This is the forearm of a lifting arm: it runs out from an upright steel elbow post, 110 mm across, and turns down to a wrist. Take as datum the point on the post's axis 63 mm below its top. The wrist's axis is vertical and 1,580 mm away, and its upper end, a round shoulder 108 mm across, lies 651 mm below the datum. On the shoulder stands a spigot, 100.4 mm across and 10 mm high, that goes inside the forearm. The wrist carries 1.6 kN. A 16 mm conduit has to run inside from post to wrist, and nothing may rise more than 150 mm above the datum. 60 a year, used indoors.

One bent tube gives the structure and the conduit's way without a welded corner. It is S355, 108 x 3.6 mm, as wide as the wrist's shoulder, and its bore of 100.8 mm goes over the spigot. At the post, 1.6 kN x 1.525 m / 29.8 cm³ = 82 MPa, and the tube's own weight adds about 6.

The bend has a radius of 400 mm, 3.7 times the diameter, which a mandrel bender makes without wrinkles and a conduit follows easily. The run out from the post rises by 2 degrees, so the bend turns through 92 and the last 292 mm hang plumb. The highest point is about 95 mm above the datum.

The root is coped to the post with a hole saw. As tube and post are almost equally wide, a full cope would run out in thin tips along the post's sides. The tube starts 22 mm from the post's axis, which cuts those tips off and leaves a corner open to the torch all round.

The model, in FreeCAD:

```python
"""Forearm tube. Starts along x and bends down. Its end is coped to the post, and open to the torch all round.

The origin lies on the tube's axis, 22 mm from the datum, and x follows the run, which rises by 2 degrees on the arm.
FOREARM_Z and WRIST_Z are heights from a level 197 mm below the datum; the wrist's shoulder lies CONE_H above WRIST_Z.
"""

import math
import FreeCAD as App
import Part
from FreeCAD import Vector

ROOT_D = 110
TUBE_START = 22
FOREARM_D, FOREARM_WALL, FOREARM_Z, FOREARM_RISE, FOREARM_R, FOREARM_L = 108, 3.6, 197, 2, 400, 1580
WRIST_Z = -547
CONE_H = 93


def sin(a):
    return math.sin(math.radians(a))


def cos(a):
    return math.cos(math.radians(a))


FOREARM_RUN = (FOREARM_L - FOREARM_R * (1 + sin(FOREARM_RISE))) / cos(FOREARM_RISE) - TUBE_START
FOREARM_DROP = FOREARM_Z + (FOREARM_RUN + TUBE_START) * sin(FOREARM_RISE) - FOREARM_R * cos(FOREARM_RISE) - WRIST_Z - CONE_H

X, Y = Vector(1, 0, 0), Vector(0, 1, 0)

outer = Part.Wire(Part.makeCircle(FOREARM_D / 2, Vector(0, 0, 0), X))
inner = Part.Wire(Part.makeCircle(FOREARM_D / 2 - FOREARM_WALL, Vector(0, 0, 0), X))
ring = Part.makeFace([outer, inner], "Part::FaceMakerBullseye")

run = ring.extrude(X * FOREARM_RUN)

bend_center = Vector(FOREARM_RUN, 0, -FOREARM_R)
bend_start = ring.translated(X * FOREARM_RUN)
bend = bend_start.revolve(bend_center, Y, 90 + FOREARM_RISE)

knee = bend_start.rotated(bend_center, Y, 90 + FOREARM_RISE)
drop = knee.extrude(Vector(-sin(FOREARM_RISE), 0, -cos(FOREARM_RISE)) * FOREARM_DROP)

tube = run.fuse([bend, drop]).removeSplitter()

# The half turn keeps the cylinder's seam out of the coped end
post = Part.makeCylinder(ROOT_D / 2 + 0.1, 2 * FOREARM_D, Vector(0, 0, -FOREARM_D))
post.rotate(Vector(0, 0, 0), Y, 180 + FOREARM_RISE)
post.translate(Vector(-TUBE_START, 0, 0))

result = tube.cut(post)
Part.show(result)
```
